At the top of a welded A-frame, a 20 mm shoulder screw passes crosswise through a 50 mm square aluminium tube with 3 mm walls and clamps the end of a hull's pivot shaft with about 30 kN. Something has to carry that clamp force across the hollow tube, from a 37 mm washer on one face to a 56 mm shim on the other, and also locate the screw against 3.7 kN across its axis. The screw's line lies on the tube's centre and must agree with that of a second A-frame 440 mm away, although both frames move a little in welding; 48 are needed a year, for use in sea spray.

The tube's 3 mm walls would bend inward under 30 kN, so a round sleeve goes right through and ends flush with both faces. It is sawn from 6061 tube, 30 mm outside and 50 mm long, and welded in. The washer and the shim cover the welds, so these lie in 2 mm chamfers round the square tube's holes and are dressed flush.

The tube starts with a 17 mm bore. After welding, it is bored to 19.8 mm in line with the opposite frame, with the tool guided on that line, and then reamed to 20 mm; a reamer alone would follow the old hole. The 1.5 mm of metal at each side is there to correct what the weld has moved.

The finished 5 mm wall has π/4 × (30² − 20²) = 393 mm² of section, so the clamp force gives 76 MPa. That stays below the roughly 110 MPa at which welded 6061 yields. Across the axis, 3,700 / (20 × 50) = 3.7 MPa is light.

The model, in CadQuery:

```python
"""Crush sleeve."""

import cadquery as cq

TUBE = 50
SLEEVE_D = 30
SHOULDER_D = 20


result = (
    cq.Workplane("YZ")
    .circle(SLEEVE_D / 2)
    .circle(SHOULDER_D / 2)  # bored and reamed in line after welding
    .extrude(TUBE)
)
```
